A robot's operating panel sits in a recess along its left side. It holds an emergency stop with a 40 mm head, a brake-release selector and a start button, both with 29 mm rims; all fit 22 mm panel holes. Sizes in mm: x from the centreline, y behind the wheel axle, z from the floor.

- The wall ahead of the panel ends at y −109 with its outer face at x 247; the panel continues it flush.
- Roof underside at z 342, with M4 threads at x 230, y −63 and 45.
- A cover's ledge, z 263 to 265, has a screw hole at x 259, y −15, driven from above.
- The rear cover's inner face is at x 270.5. Its front edge slopes back at 50° from y 26, z 265. Its M4 screws, driven from outside, are at y 40, z 240 and y 92, z 317.
- The recess must be closed up to that sloping edge.

200 a year; buttons are struck by hand.

The panel has to meet a roof, a ledge and a cover that lie in different planes. Folded sheet reaches all three in one piece: 2 mm DC01, laser cut, four bends, powder coated black.

The top flange turns inward under the roof, with 5.5 mm holes to allow for bending error. It begins at the panel's front end: 8 mm further back it would leave a hole 4 mm high there. The foot turns outward under the ledge and holds a clinch nut, because that screw comes from above.

At the rear the panel's end is cut at 50°. From there it steps outward and turns again to lie behind the rear cover. This last leaf takes two M4 clinch nuts for the cover's screws, and the step closes the recess along the slope. If the step ended at z 335.5, just below the top flange's bend, a hole 6.5 mm high and 23.5 mm wide would stay under the roof. So behind that flange face and step both run up to z 341, with a 2 mm relief cut at the flange's end. The step's bend ends 2 mm short of the step, or it would touch the roof; the seam there is 2.7 mm at most.

The three 22.3 mm holes are 44 mm apart. Between the 40 mm stop head and the next 29 mm rim that leaves 9.5 mm, so the stop can be struck without catching the selector. The flanges above and below stiffen the face against the blow.

ISO 13850 asks for a yellow background behind an emergency stop, and the panel alone would give it a black one. So a yellow disc 55 mm across is clamped under the stop's collar. It shows 7.5 mm of yellow round the head and clears the selector's rim by 2 mm.

The model, in build123d:

```python
"""Left panel."""

import math
from build123d import *

HALF_W = 272.5
GAP = 1  # the seam under the roof
COVER_HOLE = 5.5
SHEET = 2
SHELF = 265
TRIM = 342
SEAM, CHEEK_ANGLE = 26, 50  # how the rear cover's cheek rises; the joint between the covers lies at its foot
CHEEK_SCREWS = ((-10, 27), (82, 17))  # along the cheek's edge, and behind it
WAIST_X = 247
PANEL_START = -108
PANEL_SHELF_SCREW = (259, -15)
PANEL_TOP_SCREWS = ((230, -63), (230, 45))
WAIST_TOP = TRIM - 2 * SHEET
BUTTON_Z = 301
STOP_Y = 3
BUTTON_PITCH = 44
BUTTON_HOLE = 22.3
CLINCH = {3: 4.2, 4: 5.4, 6: 8.7}  # holes for clinch nuts and standoffs
UP = (0, 0, 1)
DOWN = (0, 0, -1)
LEFT = (1, 0, 0)
CUT, CENTRE = Mode.SUBTRACT, ((0, 0),)


def level(z):
    return Plane.XY.offset(z)


def side(x):
    """Upright at x, looking left; its coordinates are y and z."""
    return Plane.YZ.offset(x)


def facing(origin, way, up=UP):
    return Plane(origin, x_dir=Vector(up).cross(Vector(way)), z_dir=way)


def polar(r, angles):
    return [(r * math.cos(math.radians(a)), r * math.sin(math.radians(a))) for a in angles]


def outline(plane, corners):
    """A sketch through corners (u, v), or (u, v, radius) where one is rounded."""
    with BuildSketch(plane) as sketch:
        Polygon(*[c[:2] for c in corners], align=None)
        for corner in corners:
            if len(corner) > 2:
                fillet(sketch.vertices().sort_by_distance((*corner[:2], 0))[0], corner[2])
    return sketch.sketch


def prism(plane, corners, depth, mode=Mode.ADD):
    extrude(outline(plane, corners), depth, dir=plane.z_dir, mode=mode)


def rod(plane, d, depth, at=CENTRE, mode=Mode.ADD):
    with BuildSketch(plane) as sketch:
        with Locations(*at):
            Circle(d / 2)
    extrude(sketch.sketch, depth, dir=plane.z_dir, mode=mode)


def drill(plane, at, d, depth):
    """Holes into the face that plane lies on; a thread is a hole of its major diameter."""
    rod(plane, d, -depth, at, CUT)


def edge(origin, outward, through):
    """The edge of a sheet: y leads off it, z through its thickness, x along it."""
    return facing(origin, through, outward)


def flange(root, span, angle, leaf, t=SHEET, r=None):
    """Bends a leaf off an edge, toward its z if the angle is positive. leaf: a length or an outline. Gives the leaf's plane."""
    r, (a, b) = r or t, span
    hinge = Axis(root.from_local_coords((0, 0, t + r if angle > 0 else -r)), root.x_dir * math.copysign(1, angle))
    section = outline(Plane(root.origin, x_dir=root.x_dir, z_dir=-root.y_dir), [(a, 0), (b, 0), (b, t), (a, t)])
    revolve(section, hinge, abs(angle))
    swung = lambda v: Vector(v).rotate(Axis((0, 0, 0), hinge.direction), abs(angle))
    onward = Plane(hinge.position + swung(root.origin - hinge.position), x_dir=root.x_dir, z_dir=swung(root.z_dir))
    prism(onward, leaf if isinstance(leaf, list) else [(a, 0), (b, 0), (b, leaf), (a, leaf)], t)
    return onward


def eared(length, half, r=3):
    """The outline of a leaf with round outer corners, from -half to half along its bend."""
    return [(-half, 0), (half, 0), (half, length, r), (-half, length, r)]


CHEEK_UP = Vector(*polar(1, [CHEEK_ANGLE])[0])
CHEEK_BACK = Vector(CHEEK_UP.Y, -CHEEK_UP.X)
CHEEK_SPOTS = [tuple(Vector(SEAM, SHELF) + CHEEK_UP * s + CHEEK_BACK * n)[:2] for s, n in CHEEK_SCREWS]
buttons = 3  # stop, selector and start; a yellow disc, 55 across, is clamped under the stop's collar

inside = WAIST_X - SHEET
start = Vector(SEAM, SHELF) - CHEEK_BACK * SHEET
slant = lambda z: (start.X + (z - start.Y) * CHEEK_UP.X / CHEEK_UP.Y, z)
brow, reach = TRIM - GAP, HALF_W - WAIST_X - 4 * SHEET  # the face's top behind the top flange, and the step's depth
with BuildPart() as panel:
    prism(side(inside), [(PANEL_START, SHELF), slant(SHELF), slant(brow), (72, brow), (72, WAIST_TOP - SHEET), (70, WAIST_TOP - SHEET),  # a relief at the top flange's end
                         (70, WAIST_TOP), (PANEL_START, WAIST_TOP)], SHEET)
    flange(edge((inside, PANEL_SHELF_SCREW[1] - 28, SHELF), DOWN, LEFT), (-55, 55), 90, eared(20, 55))
    flange(edge((inside, -19, WAIST_TOP), UP, LEFT), (-89, 89), -90, eared(24, 89))
    step = flange(edge((inside, start.X, start.Y), (0, CHEEK_BACK.X, CHEEK_BACK.Y), LEFT), (-97, -1), 90, [(-99, 0), (-1, 0), (-1, reach), (-99, reach)])  # the shorter bend clears the roof
    flange(step.shift_origin(step.from_local_coords((0, reach))), (-99, -1), -90, [(-99, 0), (-1, 0), (-1, 10), (20, 16, 3), (20, 32, 3), (-99, 32, 3)])
    drill(side(WAIST_X), [(STOP_Y - k * BUTTON_PITCH, BUTTON_Z) for k in range(buttons)], BUTTON_HOLE, SHEET)
    drill(side(HALF_W - SHEET), CHEEK_SPOTS, CLINCH[4], SHEET)
    drill(level(SHELF - SHEET), [PANEL_SHELF_SCREW], CLINCH[4], SHEET)
    drill(level(TRIM), PANEL_TOP_SCREWS, COVER_HOLE, SHEET)

result = panel.part
```
